Service access from below: the 3 mm floor of a bench machine's cabinet has two openings side by side, and one removable piece has to close both.

From the middle of the pair, x to the right and y to the rear, the openings run from x -198 to -121 and from -89 to 198, both y -48 to 48. M4 threads are at (±205, -50), (±205, 30) and (0, ±55). Two M3 screws end level with the floor's underside at (-96.5, -2) and (-113.5, 42), and may stand slightly proud.

Rubber feet of 20 mm radius stand at (±235, 12). The floor ends at y -72 and is 35 mm above the bench. Cooling air for 35 W comes in here; a power supply stands behind the right opening and a motor driver behind the left. Keep fingers out. Yearly need: 200.

A single flat sheet of 424 x 124 mm covers both openings with 14 mm of lap, which puts the screws halfway across it. In length it is as big as it can sensibly be: the feet are 3 mm from its ends.

It carries no load, so 1.5 mm DC01 is enough, laser-cut and powder-coated. It takes only 1.5 mm of the 35 mm under the floor, which leaves the air a free way in.

The air slots are split by what they feed: 15 on the right for the power supply, 6 on the left for the driver. Each is 4 x 40 mm, narrow enough to stop a finger, and together they open about 33 cm². Two 5 mm holes clear the tips of the M3 screws, so a proud one can't hold the sheet off the floor.

CAD program (FreeCAD, mm):

```python
"""Floor hatch. Opens on the backs of the instruments, and on the hoses of regulators, manifold and front valve."""

import FreeCAD as App
import Part
from FreeCAD import Vector

COVER_T = 1.5
HATCH_LAP = 14
FLOOR_HATCH = (0, -132)
FLOOR_HATCH_SIZE = (396, 96)
FLOOR_HATCH_SCREWS = [(x, y) for x in (-205, 205) for y in (-50, 30)] + [(0, -55), (0, 55)]
FLOOR_VENTS, FLOOR_VENT_PITCH = [(20, 7, 40, 15), (-190, 7, 40, 6)], 12  # each row: its first slot, their length and number
MANIFOLD = (-105, -112)
MANIFOLD_HOLES = [(8.5, -22), (-8.5, 22)]


def on(z, spots, datum=(0, 0)):
    return [Vector(x - datum[0], y - datum[1], z) for x, y in spots]


def around(centre, spots):
    return [(centre[0] + x, centre[1] + y) for x, y in spots]


def slot(width, length, t):
    """An upright slot along y, centred on the origin."""
    r, y = width / 2, (length - width) / 2
    edges = [
        Part.LineSegment(Vector(r, -y, 0), Vector(r, y, 0)).toShape(),
        Part.Arc(Vector(r, y, 0), Vector(0, y + r, 0), Vector(-r, y, 0)).toShape(),
        Part.LineSegment(Vector(-r, y, 0), Vector(-r, -y, 0)).toShape(),
        Part.Arc(Vector(-r, -y, 0), Vector(0, -y - r, 0), Vector(r, -y, 0)).toShape(),
    ]
    return Part.Face(Part.Wire(edges)).extrude(Vector(0, 0, t))


def drill(places, d, depth):
    return [Part.makeCylinder(d / 2, depth, place, Vector(0, 0, -1)) for place in places]


def vents(rows, width, pitch, t):
    """Air comes in through the floor hatch, passes the power supply and the stepper driver, and leaves through the rear cover."""
    return [slot(width, length, t).translated(Vector(x + pitch * k, y, 0))
            for x, y, length, count in rows for k in range(count)]


def hatch(size, screws):
    w, h = size[0] + 2 * HATCH_LAP, size[1] + 2 * HATCH_LAP
    plate = Part.makeBox(w, h, COVER_T, Vector(-w / 2, -h / 2, 0))
    plate = plate.makeFillet(6, [e for e in plate.Edges if e.BoundBox.ZLength > COVER_T / 2])
    return plate.cut(drill(on(COVER_T, screws), 5, COVER_T))


cover = hatch(FLOOR_HATCH_SIZE, FLOOR_HATCH_SCREWS)
cover = cover.cut(vents(FLOOR_VENTS, 4, FLOOR_VENT_PITCH, COVER_T))
cover = cover.cut(drill(on(COVER_T, around(MANIFOLD, MANIFOLD_HOLES), FLOOR_HATCH), 5, COVER_T))  # room for the tips of the manifold's screws

result = cover
Part.show(result)
```
